- The fixed core of a direct-drive propeller motor: it holds the stator and both bearings.
- Datum: its underside, z = 0, on the motor axis.
- Below: a 2 mm plate with four 3.2 mm holes on a 25 mm circle at 45°, for M3 x 6 screws. Its four slots, 11 x 5.4 mm at radius 15.5, pass cooling air and the phase wires.
- Bearings: 4 x 11 x 4 mm, outer faces at z = 0 and z = 23. The lower one pushes upward with the thrust.
- Stator: 14.04 mm bore, bonded, from z = 8 to 22. Its coils reach down to z = 5.8 outside radius 12.
- The rotor can, 46 mm across, turns from z = 5.5 upward.
- Loads: 22 N thrust, 0.5 N m torque, 6,000 rpm.
- Outdoors, dry; 800 needed each year.

Both bearings and the stator have to share one axis, so everything that centres them is on one turned piece of 6061. The stator seat and upper bearing seat are cut in one chucking; the lower seat follows with the part held in a collet on the finished tube.

The tube is 14 mm outside. Each bearing seat is 10.988 mm, a light press, and ends at a shoulder with a 9 mm bore. The lower shoulder takes the thrust: 22 N on 31 mm² is 0.7 MPa. A 17 mm step stops the stator at z = 8.

The flange is 42 mm across and 4.5 mm thick, which gives the screws 4 mm of thread and leaves 1 mm under the turning can. Four slots match those in the plate for wires and air.

The part in CadQuery (millimetres):

```python
"""Motor base."""

import cadquery as cq

BASE_D, BASE_T, BASE_PCD, BASE_TUBE, BASE_H = 42, 4.5, 25, 14, 23
BASE_SEAT, BASE_BORE, VENT_RADIUS, VENT = 17, 9, 15.5, (11, 5.4)
STATOR_Z = (8, 22)
MOTOR_BEARING = (4, 11, 4)
BEARING_PRESS = 0.012


def half_section(*points):
    """The closed (radius, z) outline of a round piece."""
    return cq.Workplane("XZ").polyline(points).close()


seat, width, tube = (MOTOR_BEARING[1] - BEARING_PRESS) / 2, MOTOR_BEARING[2], BASE_TUBE / 2
base = half_section(
    (seat, 0.3), (seat + 0.3, 0), (BASE_D / 2 - 0.5, 0), (BASE_D / 2, 0.5), (BASE_D / 2, BASE_T - 0.5), (BASE_D / 2 - 0.5, BASE_T),
    (BASE_SEAT / 2, BASE_T), (BASE_SEAT / 2, STATOR_Z[0]), (tube, STATOR_Z[0]), (tube, BASE_H - 0.3), (tube - 0.3, BASE_H),
    (seat + 0.3, BASE_H), (seat, BASE_H - 0.3), (seat, BASE_H - width), (BASE_BORE / 2, BASE_H - width), (BASE_BORE / 2, width), (seat, width),
).revolve(360, (0, 0, 0), (0, 1, 0))

vents = cq.Workplane("XY").polarArray(VENT_RADIUS, 0, 360, 4).slot2D(*VENT, 90).extrude(BASE_T)
# M3 on a 25 circle, the standard motor face
motor_screws = cq.Workplane("XY").polarArray(BASE_PCD / 2, 45, 360, 4).circle(1.5).extrude(BASE_T)

result = base.cut(vents).cut(motor_screws)
```
